On each side of a robot's battery door one of these parts carries an electronic unit, a computer of 0.8 kg or a motor driver of 0.45 kg, whose base is 104 mm wide, up to 140 mm high and fixed by four M4 screws on 92 x 120 mm. Measured from the unit's middle, the bulkhead behind has M5 nuts 16 mm outboard and 61 mm inboard, each 63 mm up and down, and the door's edge lies 74 mm inboard. A removable bar that holds the battery reaches from the door to 54 mm inboard of the unit's middle, and has its own M5 nut 61 mm inboard at mid-height; 600 a year.

Both units share one screw pattern, so one flat plate, turned half round for the other side, carries either. It is 122 x 150 mm, laser cut from 5 mm 5052, which also spreads the units' heat.

The thickness comes from the screws. The unit's base covers the outboard M5 screws, so all four are countersunk, nearly 3 mm deep, which thin sheet would not hold. The same 5 mm gives the four M4 threads about seven turns, with no nuts behind.

The plate reaches 70 mm inboard, 4 mm short of the door, so the battery passes. A plain 5.5 mm hole lets the bar's screw through to the bulkhead, and the battery's push does not hang on the plate.

The model, in CadQuery:

```python
"""Front tray. The left one, about its unit's middle: y is the height, z points away from the bulkhead."""

import cadquery as cq

CLEAR = {3: 3.4, 4: 4.5, 5: 5.5, 6: 6.6, 8: 9}  # clearance holes
SINK = 11.2  # countersink for ISO 10642 M5
PLATE_T = 5  # aluminium plates
TRAY_H = 150
TRAY_T = PLATE_T
TRAY_Z = 174
TRAY_SCREWS = (356, 126)
WING_X, WING_IN, WING_OUT, WING_SCREWS = 162, 70, 52, 202  # a front tray on each side of the door: its unit's middle, its edges from there, the inner screws
UNIT_HOLES = (92, 120)


def grid(across, along, at=(0, 0)):
    return [(at[0] + i * across / 2, at[1] + j * along / 2) for i in (-1, 1) for j in (-1, 1)]


def pair(across, along, at=(0, 0)):
    return [(at[0] + i * across / 2, at[1] + i * along / 2) for i in (-1, 1)]


REAR_TRAY_NUTS = grid(*TRAY_SCREWS, (0, TRAY_Z))
FRONT_TRAY_NUTS, BAR_NUTS = REAR_TRAY_NUTS + grid(WING_SCREWS, TRAY_SCREWS[1], (0, TRAY_Z)), pair(WING_SCREWS, 0, (0, TRAY_Z))
WING_SUNK, WING_BAR = [[(x - WING_X, z - TRAY_Z) for x, z in nuts if x > 0] for nuts in (FRONT_TRAY_NUTS, BAR_NUTS)]
FRONT_TAPS = grid(*UNIT_HOLES)

tray = (
    cq.Workplane("XY")
    .center((WING_OUT - WING_IN) / 2, 0)
    .rect(WING_IN + WING_OUT, TRAY_H)
    .extrude(-TRAY_T)
    .edges("|Z")
    .fillet(6)
    .faces(">Z")
    .workplane(origin=(0, 0, 0))
    .pushPoints(FRONT_TAPS)
    .hole(4)
    .pushPoints(WING_BAR)
    .hole(CLEAR[5])
    .pushPoints(WING_SUNK)
    .cskHole(CLEAR[5], SINK, 90)
)

result = tray
```
